The rear radar of a spraying drone lies crosswise under a tube. A bracket holds its base; this part steadies the free end of its plastic dome.

- Datum: the centre of the dome's flat end, z pointing away from the dome. The flat is 88 mm across, and the part is bonded to it.
- The tube is 16 mm in diameter and runs parallel to z, its axis 78 mm from the datum.
- An M4 bolt crosses the tube at z = 8 mm, square to the line from the radar to the tube.
- The radar weighs about 0.7 kg; allow for half of that at twice gravity, 7 N.
- It looks out through the dome's round side, which must stay clear.
- Spray, sun and daily hosing.
- 20,000 a year.

Seven newtons is almost nothing, so stiffness and easy moulding shape this part. A flat strip runs from the middle of the dome's end to the tube, in the plane of the end face and clear of the side that the radar looks through. It is 3 mm thick and narrows from 24 to 18 mm; a 2.5 mm rib standing 3 mm high along its middle keeps it from flapping.

The strip's back is flat and bonds to the dome together with a 26 mm boss, which is hollowed from the front so that no thick lump sinks.

At the other end an eye, 23 mm across and 14 long, slides over the tube. Its draft narrows the bore by 0.3 mm toward the dome's end. With 0.4 mm of play at the outer end, only 0.1 mm would be left there, no more than tube and moulding vary by, and some eyes would jam. So the bore is 16.7 mm at the outer end and 16.4 mm at the dome's end; the wall is at least 3 mm thick. The cross hole for the M4 bolt is drilled afterwards, which spares the mould a slide: everything else draws along z. Glass-filled nylon suits the wet and the sun.

The model, in CadQuery:

```python
"""Radar stay. Steadies the free end of the rear radome."""

from math import radians, tan
import cadquery as cq

BAR_D = 16
RADAR_DROP = 78
EYE_D = 23
EYE_L = 14


def slope(length, angle):
    return length * tan(radians(angle))


def post(d, z0, z1, draft, y=0):
    """A boss or core pin, d across at z0, that narrows toward z1."""
    length = abs(z1 - z0)
    direction = cq.Vector(0, 0, 1 if z1 > z0 else -1)
    return cq.Solid.makeCone(d / 2, d / 2 - slope(length, draft), length, cq.Vector(0, y, z0), direction)


machined = True

stay = (
    cq.Workplane("XY")
    .polyline([(-12, 0), (12, 0), (9, RADAR_DROP), (-9, RADAR_DROP)])
    .close()
    .extrude(3, taper=2)
)
rib = cq.Workplane("XY", origin=(0, 39, 3)).rect(2.5, 60).extrude(3, taper=2)

stay = (
    stay.union(rib)
    .union(cq.Workplane(obj=post(26, 0, 9, draft=12)))
    .cut(cq.Workplane(obj=post(17, 9, 3, draft=2)))
    .union(cq.Workplane(obj=post(EYE_D, 0, EYE_L, 0.6, y=RADAR_DROP)))
    .cut(cq.Workplane(obj=post(BAR_D + 0.7, EYE_L, 0, 0.6, y=RADAR_DROP)))  # the draft leaves 0.4 of play at the dome's end
)

if machined:
    hanger_hole = (
        cq.Workplane("YZ", origin=(0, RADAR_DROP, EYE_L / 2 + 1))
        .circle(4.2 / 2)
        .extrude(EYE_D / 2 + 1, both=True)
    )
    stay = stay.cut(hanger_hole)

result = stay
```
